Each hip of a small walking robot is a box that rolls between two pelvis walls. This piece is the box's side; there are two to a hip, 18 mm apart inside, in vertical fore-and-aft planes.

Datum: the roll axis, with y rearward and z up, in mm.
- Servo wall, 2 thick, at y -7.5: its tab is 12 long, centred at z -7.
- Pivot wall, 2 thick, at y 15.3: its tab is 10 long, centred at z -5.
- M2 tie screw through both sides at (0, 8.5).
- M2 leg pivots at (3, -19) and (18, -23).
- Down to z -16 the piece must stay within 19 of the axis, ahead and behind; below that it may reach y 25.
- Load: up to 12 N up or down at the pivots, with the robot on one foot.
- Indoor use, with falls. 800 a year.

Everything that meets this side lies in one plane, so a flat plate does the job: 2 mm acrylic, laser-cut. One outline serves both sides of both hips, simply turned over.

The two walls enter slots 0.3 mm wider than their sheet, which covers its thickness tolerance, and 0.1 mm longer than their tabs. Outside the slots 1.85 mm of plate is left behind and 2.05 mm in front.

The rear pivot lies almost below the pelvis wall. The outline therefore keeps to y 18.3 beside the wall, and steps out to 21.4 only under it, to carry that pivot.

The pivot holes are 2.2 mm, with at least 1.8 mm of land to the edge. At 12 N the screw bears on the hole with 12 / (2 × 2) = 3 MPa, and tears at the land with 12 / (2 × 1.8 × 2) = 1.7 MPa. The outline's corners have a radius of 0.8 mm, since sharp ones start cracks. The eight inside corners of the two slots are drawn sharp, and are where a crack from a fall would most likely start. That must change before the piece is cut: each needs a round relief 0.8 mm across, centred 0.28 mm in from both sides of the slot, so that it just reaches the corner. The square tabs still enter, and the relief goes only 0.12 mm beyond the slot's sides, which leaves 1.73 mm of plate behind and 1.93 mm in front.

CAD program (FreeCAD, mm):

```python
"""Hip side, drawn flat with the roll axis at the origin: x is the brief's y (rearward), y is its z (up), and the thickness runs along z."""

import FreeCAD as App
import Part
from FreeCAD import Vector

SHEET = 2  # extruded acrylic to ISO 7823-2, within 0.2
SLOT_PLAY = 0.3  # across a tab: 0.2 for the sheet and 0.1 for the cut
TAB_PLAY = 0.1
CORNER = 0.8  # radius on the plates' corners
M2_HOLE = 2.2
SERVO_EAR_T = 2.5
HORN_TOP = 15
FORK = 19  # inner faces of the plates that a box turns between
BOX_SERVO_Y = HORN_TOP - FORK
BOX_FRONT_Y = BOX_SERVO_Y - SERVO_EAR_T - SHEET / 2
BOX_REAR_Y, BOX_BACK = 15.3, 18.3  # the pivot plate, and the side plates' rear edge
BOX_FRONT_TAB, BOX_REAR_TAB = (-7, 12), (-5, 10)  # middle and length
BOX_TIE = (0, 8.5)  # as near the servo plate as the ear's nut allows
HIP_PIVOT = (3, -19)
THIGH_IDLE = (15, -4)
HIP_AXLE = (HIP_PIVOT[0] + THIGH_IDLE[0], HIP_PIVOT[1] + THIGH_IDLE[1])
HIP_SIDE = [(-10.7, 11.8), (7.5, 11.8), (BOX_BACK, 2.5), (BOX_BACK, -16.5), (21.4, -20), (21.4, -24), (19.5, -25.9), (15, -25.9), (6, -22), (-7, -22), (-10.7, -18)]


def outline(points, radius=CORNER):
    """A polygon with rounded corners."""
    wire = Part.makePolygon([Vector(x, y, 0) for x, y in points + points[:1]])
    solid = Part.Face(wire).extrude(Vector(0, 0, SHEET))
    corners = [e for e in solid.Edges if e.BoundBox.ZLength > SHEET / 2]
    return solid.makeFillet(radius, corners)


def holes(points, d=M2_HOLE):
    return [Part.makeCylinder(d / 2, SHEET, Vector(x, y, 0)) for x, y in points]


def tab_slot(x, y, length):
    wide, high = SHEET + SLOT_PLAY, length + TAB_PLAY
    return Part.makeBox(wide, high, SHEET, Vector(x - wide / 2, y - high / 2, 0))


shape = HIP_SIDE
ties = [BOX_TIE, HIP_PIVOT, HIP_AXLE]

plate = outline(shape)
plate = plate.cut(tab_slot(BOX_FRONT_Y, *BOX_FRONT_TAB))
plate = plate.cut(tab_slot(BOX_REAR_Y, *BOX_REAR_TAB))
for hole in holes(ties):
    plate = plate.cut(hole)

result = plate
Part.show(result)
```
